We need 100 masts a year for a wheeled walking trainer whose lifting unit, with a 100 kg patient, hangs in front of the mast and loads its foot with 709 N m forward and 146 N m sideways. The mast is welded to a 12 mm 6061 foot plate that ends 48 mm behind the mast's axis, and carries on its front, 40 mm ahead of the axis, a welded 6061 rail seat 80 mm wide from 313 to 983 mm above the plate; a cabinet begins 56 mm to the left. A 22 mm stop button sits in the rear at 1,168 mm, a cable clip with an M4 screw at 628 mm, 30 mm right of centre, and a grommet for a 12.5 mm hole in the left side at 368 mm, 10 mm behind the axis; a 10 mm cap closes the top, its upper face at most 1,288 mm up.

Bending at the foot decides the section. A 100 × 80 mm box with 3 mm walls has about 26,000 mm³ in the forward direction, so 709 N m gives 27 MPa. Sideways it has about 30,000 mm³, and 146 N m adds 5 MPa, which makes 32 MPa at the corners. Beside a weld 6061 keeps roughly 165 MPa of tensile strength, or 66 after a factor of 2.5.

6061 also welds to the foot and the rail seat. Stock box tube needs only sawing and drilling, which suits 100 a year. The 100 mm width leaves 10 mm beside the seat on each side, of which 4 mm is flat and takes a 3 mm bead, and 6 mm to the cabinet. The 80 mm depth puts the front face on the seat and leaves 8 mm of foot plate behind for the bead.

The tube is 1,278 mm long, 110 mm above the stop button's centre. The button gets a 22.5 mm hole, the clip an M4 thread in the wall, and the cable its 12.5 mm hole. Two 3.4 mm holes, 50 mm apart and 9 mm below the top, take the cap's screws.

The model, in build123d:

```python
"""Mast. The origin lies on its axis, on top of the foot plate; +x is left and +y to the rear. The constants give heights from the floor, 232 mm lower."""

import math
from build123d import *

DECK_Z = 220
MAST_FOOT_T = 12
MAST_W, MAST_D, MAST_WALL, MAST_R, MAST_Y, MAST_TOP = 100, 80, 3, 6, 590, 1510
MAST_Z = DECK_Z + MAST_FOOT_T
STOP_BUTTON_Z, MAST_CABLE_Z = 1400, 600
PORT = (600, 292)
TETHER_AT = (-30, 860)
PITCH = {2.5: 0.45, 3: 0.5, 4: 0.7, 5: 0.8, 6: 1, 8: 1.25, 10: 1.5, 12: 1.75, 16: 1.5, 60: 1}  # coarse metric pitches, but fine ones for M16 and M60; only blind holes use them
X = Vector(1, 0, 0)
Y = Vector(0, 1, 0)
CUT, CENTRE = Mode.SUBTRACT, [(0, 0)]


def grid(w, h, at=(0, 0)):
    return [(at[0] + a, at[1] + b) for a in sorted({-w / 2, w / 2}) for b in sorted({-h / 2, h / 2})]


def span(size, at=0):
    return at - size / 2, at + size / 2


def back(y):
    return Plane((0, y, 0), -X, Y)


def east(x):
    return Plane((x, 0, 0), Y, X)


def outline(*corners):
    """A sketch through corners (x, y) or (x, y, radius)."""
    points, runs = [Vector(c[0], c[1]) for c in corners], []
    for k, p in enumerate(points):
        r = corners[k][2] if len(corners[k]) > 2 else 0
        a, b = (points[k - 1] - p).normalized(), (points[(k + 1) % len(points)] - p).normalized()
        half = math.radians(a.get_angle(b)) / 2
        runs.append((p + a * (r / math.tan(half)), p + (a + b).normalized() * (r / math.sin(half) - r), p + b * (r / math.tan(half))) if r else (p,))
    with BuildSketch() as sketch:
        with BuildLine():
            for k, run in enumerate(runs):
                if (runs[k - 1][-1] - run[0]).length > 1e-6:
                    Line(runs[k - 1][-1], run[0])
                if len(run) == 3:
                    ThreePointArc(*run)
        make_face()
    return sketch.sketch


def oblong(x, y, r=0):
    return outline((x[0], y[0], r), (x[1], y[0], r), (x[1], y[1], r), (x[0], y[1], r))


def prism(sketch, z, on=Plane.XY, mode=Mode.ADD):
    extrude(on.offset(z[0]) * sketch, z[1] - z[0], dir=on.z_dir, mode=mode)


def block(x, y, z, r=0, on=Plane.XY, mode=Mode.ADD):
    prism(oblong(x, y, r), z, on, mode)


def boss(d, z, at=CENTRE, on=Plane.XY, mode=Mode.ADD):
    with Locations(on.offset((z[0] + z[1]) / 2)):
        with Locations(*at):
            Cylinder(d / 2, z[1] - z[0], mode=mode)


def drill(on, at, d, depth):
    boss(d, (-depth, 0), at, on, CUT)


def tap(on, at, m, depth, blind=False):
    """Threads are plain at their major diameter; a blind hole's core goes three pitches deeper."""
    drill(on, at, m, depth)
    if blind:
        drill(on, at, round(m - PITCH[m], 2), depth + 3 * PITCH[m])


def box_tube(w, h, wall, r, z):
    block(span(w), span(h), z, r)
    block(span(w - 2 * wall), span(h - 2 * wall), z, r - wall, mode=CUT)


length = MAST_TOP - MAST_Z
with BuildPart() as mast:
    box_tube(MAST_W, MAST_D, MAST_WALL, MAST_R, (0, length))
    drill(back(MAST_D / 2), [(0, STOP_BUTTON_Z - MAST_Z)], 22.5, MAST_WALL)  # IEC 60947-5-1 panel hole
    drill(back(MAST_D / 2), grid(50, 0, (0, length - 9)), 3.4, MAST_WALL)
    tap(back(MAST_D / 2), [(-TETHER_AT[0], TETHER_AT[1] - MAST_Z)], 4, MAST_WALL)
    drill(east(MAST_W / 2), [(PORT[0] - MAST_Y, MAST_CABLE_Z - MAST_Z)], 12.5, MAST_WALL)

result = mast.part
```
